If the control of a linear stage fails, polyurethane rods stop its carriage at the end of travel. This part holds one rod. Distances run outward from the flat face it is mounted on, along the rod's axis.
- Rod: 7.5 mm diameter, 23.5 mm long, 95 Shore A. Its tip must stand 29 mm out, and it needs room to bulge when struck.
- Mounting face: one M3 thread on the axis, 6.5 mm deep. At one end of the stage the face lies in a round recess, 10.2 mm across and 1.5 mm deep.
- Room: a guide rail 4.5 mm to one side of the axis ends 18.5 mm out. A cover runs 6 mm from the axis on the other side.
- Blow: an estimated 1800 N along the axis.
- A user must be able to change rod and holder within minutes, working from the rod's side.
- Four to a stage, so 1000 a year, for dry rooms.

Everything here is round and on one axis, so I turn it from 10 mm bar. Stainless 303 cuts freely and needs no coating. The 10 mm outside fits the 10.2 mm recess, and a length of 18 mm ends 0.5 mm short of the rail.

The bore has three steps. The middle one is 7.2 mm wide and grips the 7.5 mm rod over 6 mm of its length, so the rod is pressed in and can be pulled out. In front of it, 6.5 mm of the bore is opened to 8.4 mm. There the rod can bulge, so 17.5 mm of it works as a spring instead of the 11 mm that stand proud.

Behind the rod, a 6 mm pocket 3 mm deep takes the head of an M3 cap screw, flush with the rod's seat. With the rod out, a key reaches the screw. Around this pocket the wall is 2 mm thick. If it took the whole blow, it would see 1800 / (π/4 × (10² − 6²)) = 36 MPa. A 2.5 mm floor lies under the head.

CAD program (FreeCAD, mm):

```python
"""Bumper post. Its open end, where the rod goes in, is at z = 0, and its mounting face is at z = -18."""

import FreeCAD as App
import Part
from FreeCAD import Vector

CLEAR = {2: 2.4, 3: 3.4, 4: 4.5, 6: 6.6}
BREAK = 0.3
BUMPER_D = 7.5
STOP_D = 10
STOP_L = 18
BUMPER_SEAT, STOP_FLOOR = 12.5, 2.5
STOP_BORES = [("room for the rod to bulge", 8.4, 6.5), ("seat for the rod", BUMPER_D - 0.3, BUMPER_SEAT),
              ("room for the screw head", 6, STOP_L - STOP_FLOOR)]


def drilled(shape, d, depth):
    return shape.cut(Part.makeCylinder(d / 2, depth, Vector(0, 0, -depth)))


post = Part.makeCylinder(STOP_D / 2, STOP_L, Vector(0, 0, -STOP_L))
post = post.makeChamfer(BREAK, [e for e in post.Edges if isinstance(e.Curve, Part.Circle)])
for _, d, depth in STOP_BORES:
    post = drilled(post, d, depth)
post = drilled(post, CLEAR[3], STOP_L)

result = post.removeSplitter()
Part.show(result)
```
